Between the laser head and its nozzle we need a block that holds the focusing lens and a slide-in protective window. Origin: beam axis at the head's underside; x forward, depths downward.

- Lens 25 × 4 mm, pressed up against the head round a 19 mm bore. The beam is under 15 mm wide.
- Nozzle holder's face at 48 mm depth. Four M3 screws pass from it into the head at x −17 and 10, y ±15.5.
- 3 mm dowels: two to the head at x −3.5, y ±16; two to the holder at x −8, y ±16.
- Argon at 1 bar passes from head to holder at x −18, y 0, sealed from the optics. The holder's face has its own O-ring seat there.
- Window drawer, 23.8 × 5.9 mm, enters from the front along the holder's face and ends at x −13. Its front plate seals on the block and the holder, both at x 16, with one M3 into the block at 37 mm depth.

Head and holder are 40 mm wide. The wrist is near its limit, so keep it light. Dust inside is fatal. 300 a year.

I mill it from 6061 bar, 40 mm wide and 48 mm high. The lens lies in a 25 mm bore, 5.6 mm deep. That leaves 1.6 mm under it for a 2 mm O-ring, which is squeezed by a fifth and pushes the lens up against the head. Below, the beam has a 17 mm bore.

The drawer's slot, 24 × 6 mm, is cut from below and closed by the nozzle holder, so no deep narrow slot has to be milled from the front. The drawer screw's thread is blind, 5 mm deep; its drill stops 1.5 mm short of the beam bore, or 0.75 mm at its point, so no dust gets in there.

The gas way is 4.2 mm, with an O-ring seat in the top and nearly 3 mm of wall to the slot.

To save weight, one flank has a pocket 9.5 mm deep, down to 2 mm from the beam bore, and three 7 mm holes, 36 mm deep, lighten the rear. The front edges are bevelled 3 mm.

CAD program (FreeCAD, mm):

```python
"""Focus block. The beam axis is at x = 227 and the head's underside at z = -205; z points up. FRONT here means -y; the drawer enters from +x."""

import FreeCAD as App
import Part
from FreeCAD import Vector

PITCH = {2: 0.4, 2.5: 0.45, 3: 0.5, 4: 0.7, 5: 0.8, 6: 1, 8: 1.25, 10: 1.5, 12: 1.75}
CLEAR = {2: 2.4, 2.5: 2.9, 3: 3.4, 4: 4.5, 5: 5.5, 6: 6.6, 8: 9}
DOWEL = 3
DOWEL_SUNK = 4.5
HEAD_Z = (-205, -100)
HEAD_W = 40
NOZZLE_X = 227
GAS_X = 209
FOCUS_EDGE = 3
BEAM_BORE = 18
LENS = (25, 4)
LENS_SEAT = 5.6
GAS_BORE = 4.2
GAS_RING = (5, 1)
FOCUS_POCKETS = [((213.5, 233.5), (-244, -213), 9.5)]
RELIEF, RELIEF_X, RELIEF_Z = (7, 36), 201.7, (-211, -220, -229)  # three holes lighten the focus block
FOCUS_X, FOCUS_Z, FOCUS_KINK = (195, 204, 243), -253, -233
DRAWER_X = 214
DRAWER_W = 24
DRAWER_T = 6
DRAWER_SCREW_Z = -242
UP = Vector(0, 0, 1)
DOWN = Vector(0, 0, -1)
RIGHT = Vector(1, 0, 0)
FRONT = Vector(0, -1, 0)


def holes(points, out, d, depth, bore=None):
    """A pattern of holes in the face that looks along out. bore: a counterbore's size and depth."""
    sizes = [(d, depth)] + ([bore] if bore else [])
    return [Part.makeCylinder(size / 2, deep, Vector(*p), out * -1) for p in points for size, deep in sizes]


def press_holes(points, out, d, depth):
    return holes(points, out, d - 0.02, depth)


def tapped(points, out, d, depth):
    return holes(points, out, d, depth, bore=tap_drill(d, depth))


def clearance(points, out, d, depth):
    return holes(points, out, CLEAR[d], depth)


def tap_drill(d, depth):
    """Size and depth of the hole under a thread."""
    return round(d - PITCH[d], 2 if d < 3.5 else 1), depth + 2 * PITCH[d]


FOCUS_SCREWS = [(x, y) for x in (210, 237) for y in (-15.5, 15.5)]
FOCUS_PINS, HOLDER_PINS = [[(x, y) for y in (-16, 16)] for x in (223.5, 219)]
GAS_SEAT = (GAS_RING[0] + 2 * GAS_RING[1], 0.75 * GAS_RING[1])
FOCUS_HOLES = [*holes([(NOZZLE_X, 0, HEAD_Z[0])], UP, BEAM_BORE - 1, HEAD_Z[0] - FOCUS_Z - DRAWER_T),
               *holes([(GAS_X, 0, HEAD_Z[0])], UP, GAS_BORE, HEAD_Z[0] - FOCUS_Z, bore=GAS_SEAT),
               *clearance([(x, y, HEAD_Z[0]) for x, y in FOCUS_SCREWS], UP, 3, HEAD_Z[0] - FOCUS_Z),
               *tapped([(FOCUS_X[2], 0, DRAWER_SCREW_Z)], RIGHT, 3, 5),
               *press_holes([(x, y, HEAD_Z[0]) for x, y in FOCUS_PINS], UP, DOWEL, DOWEL_SUNK),
               *press_holes([(x, y, FOCUS_Z) for x, y in HOLDER_PINS], DOWN, DOWEL, DOWEL_SUNK),
               *holes([(RELIEF_X, -HEAD_W / 2, z) for z in RELIEF_Z], FRONT, *RELIEF),
               *holes([(NOZZLE_X, 0, HEAD_Z[0])], UP, LENS[0], LENS_SEAT)]


def side_pockets(pockets, side):
    """Each pocket as a solid; side is 1 for the flank at +y and -1 for the one at -y."""
    solids = []
    for x, z, depth in pockets:
        y = HEAD_W / 2 - depth if side > 0 else -HEAD_W / 2
        box = Part.makeBox(x[1] - x[0], depth, z[1] - z[0], Vector(x[0], y, z[0]))
        solids.append(rounded(box, depth, 5.5))
    return solids


def drawer_slot():
    box = Part.makeBox(40, DRAWER_W, DRAWER_T, Vector(DRAWER_X, -DRAWER_W / 2, FOCUS_Z))
    return rounded(box, DRAWER_T, 3.5)


def rounded(box, depth, radius):
    """The box with its four edges of length depth rounded."""
    return box.makeFillet(radius, [e for e in box.Edges if abs(e.Length - depth) < 1e-6])


profile = [(FOCUS_X[0] + 2, HEAD_Z[0]), (FOCUS_X[0], FOCUS_KINK), (FOCUS_X[1], FOCUS_Z), (FOCUS_X[2], FOCUS_Z), (FOCUS_X[2], HEAD_Z[0])]
outline = Part.makePolygon([Vector(x, -HEAD_W / 2, z) for x, z in profile + profile[:1]])
part = Part.Face(outline).extrude(Vector(0, HEAD_W, 0))

corners = [e for e in part.Edges
           if abs(e.CenterOfMass.x - FOCUS_X[2]) < 1e-6 and abs(abs(e.CenterOfMass.y) - HEAD_W / 2) < 1e-6]
part = part.makeChamfer(FOCUS_EDGE, corners)

for tool in [drawer_slot()] + side_pockets(FOCUS_POCKETS, -1) + FOCUS_HOLES:
    part = part.cut(tool)

result = part.removeSplitter()
Part.show(result)
```
